Something has to keep a 7 mm steel push rod from turning while a lead screw drives it. The rod has a 5 mm square neck, 6 mm long, between two full-diameter shoulders; your part sits there. It runs in a greased, anodised aluminium tube whose bore is an 11 mm square with 1.5 mm corner radii.

Travel is 64 mm at up to 80 mm/s. The screw's torque is about 0.3 N m at worst, and customers tighten their load on the rod with 1.5 N m, all of which ends up in this part. Its end faces are also the actuator's stops: it meets a flat face at each end, with about 210 N during homing. Play in rotation adds to lost motion, so keep it small, but it must never bind when warm. 10,000 pieces a year.

A closed ring can't be slipped onto a neck between two shoulders, so I mould it in place, in acetal, which slides well on anodised aluminium. The square neck takes the torque and the shoulders take the stop force: 210 N on 13.5 mm² is 16 MPa.

Outside it is a 10.8 mm square with 1.5 mm corners. The 0.2 mm of play covers moulding scatter, the anodising and growth when warm, and lets the rod twist about 1.5° each way. It fills the neck's 6 mm length. At 1.5 N m the neck's faces see about 30 MPa at their edges, which acetal bears for a moment. The four corners then press on the tube with about 100 N each, which should be tested.

A flute 0.5 mm deep runs along the middle of each flat. It carries grease, and the gate is trimmed in one of them, below the running face. The end edges are chamfered 0.3 mm.

The part in OpenSCAD (millimetres):

```openscad
/* Slider. */

$fn = 96;
eps = 0.01;

LEAD_IN = 0.3;
GUIDE_AF = 11;  // the tube's bore, a square with round corners
GUIDE_R = 1.5;
ROD_D = 7;
SLIDER_PLAY = 0.2;  // the slider is moulded onto a square neck of the rod, between two shoulders
SLIDER_L = 6;
ROD_SQUARE = 5;
FLUTE_R = 2.5;  // a grease flute along each flat of the slider; the gate's scar lies sunk in one
FLUTE_DEPTH = 0.5;

across = GUIDE_AF - SLIDER_PLAY;

// a round corner of the slider, chamfered at both ends
module corner_post() {
    cylinder(r = GUIDE_R - LEAD_IN, h = SLIDER_L);
    translate([0, 0, LEAD_IN])
        cylinder(r = GUIDE_R, h = SLIDER_L - 2 * LEAD_IN);
}

module body() {
    c = across / 2 - GUIDE_R;
    hull()
        for (x = [-c, c], y = [-c, c])
            translate([x, y, 0])
                corner_post();
}

module flutes() {
    for (a = [0 : 90 : 270])
        rotate(a)
            translate([across / 2 - FLUTE_DEPTH + FLUTE_R, 0])
                circle(r = FLUTE_R);
}

module neck() {
    intersection() {
        square(ROD_SQUARE, center = true);
        circle(d = ROD_D);
    }
}

difference() {
    body();
    translate([0, 0, -eps])
        linear_extrude(height = SLIDER_L + 2 * eps) {
            flutes();
            neck();
        }
}
```
